The rigid core of a floor robot's drive wheel.

- Datum: the wheel's middle plane, positive toward the gear case.
- Tyre: TPU, moulded round the hub, 66 mm across and 17 mm wide. Its tread grooves go down to a radius of 30.2 mm and need at least 1 mm of rubber under them.
- Axle: 4 mm steel, knurled, entering from the positive side and ending at −6.6 mm.
- The axle's bush, 9 mm across, comes in from the gear case as far as +0.8 mm and doesn't turn. The case's flat face is at +10 mm.
- Loads: 30 N on the tread, 0.45 N m at stall, either way round.
- Hair and grit collect here; the side away from the case should be closed.
- 120,000 a year.

With the bush reaching almost to the middle plane, the hub has to be a cup open toward the gear case. The bush then sits inside the wheel, and the load falls close to its end.

I mould it in ABS, to which TPU bonds. The rim has a radius of 27.5 mm, leaving 2.7 mm of rubber under the grooves, and falls to 27.3 mm at both faces for draft. Eight keys stand 1.2 mm proud round the middle, still under about 1.3 mm of rubber, so the tyre can't creep round or sideways if the bond fails. At stall they share only 450/28 = 16 N.

A 2 mm disc closes the side away from the case against hair. Six ribs, 1.4 mm thick, tie it to a 9 mm boss. The 3.94 mm bore is pressed on the axle's knurl and has a 0.4 mm lead-in. The boss ends at +0.5 mm, 0.3 mm clear of the bush.

The part in CadQuery (millimetres):

```python
"""Wheel hub."""

import cadquery as cq

DRAFT = 1
WALL = 2
FILLET = 1
WHEEL_W = 17
HUB_R = 27.5
AXLE_D = 4


def turned(profile):
    """A profile (radius, height) revolved about an upright axis: all round."""
    solid = cq.Workplane("XZ").polyline(profile).close().revolve(360, (0, 0), (0, 1))
    return solid.rotate((0, 0, 0), (0, 0, 1), 7)


def hub_body():
    """The hub's outside: drafted from the middle, with eight keys for the tread."""
    half = WHEEL_W / 2
    rim = turned([(0, -half), (HUB_R - 0.2, -half), (HUB_R, 0), (HUB_R - 0.2, half), (0, half)])
    keys = cq.Workplane("XY").polarArray(HUB_R - 0.3, 0, 360, 8).rect(3, 6).extrude(1.5, both=True)
    return rim.union(keys)


half, r = WHEEL_W / 2, AXLE_D / 2 - 0.03

room = (
    cq.Workplane("XY", origin=(0, 0, half))
    .circle(HUB_R - 2)
    .extrude(WALL - WHEEL_W, taper=DRAFT)
    .faces("<Z")
    .edges()
    .fillet(FILLET)
)
floor = cq.Workplane("XY", origin=(0, 0, 1 - half))
boss = floor.circle(9 / 2).extrude(half - 2, taper=DRAFT)
rib = floor.rect(2 * HUB_R - 2, 1.4).extrude(half - 2, taper=DRAFT)

result = hub_body().cut(room).union(boss)
for k in range(3):
    result = result.union(rib.rotate((0, 0, 0), (0, 0, 1), 60 * k))
result = result.union(cq.Workplane("XY", origin=(0, 0, -1)).circle(8 / 2).extrude(1.5))
result = result.cut(turned([(0, 1.5 - half), (r, 1.5 - half), (r, 0.1), (r + 0.4, 0.5), (0, 0.5)]))
```
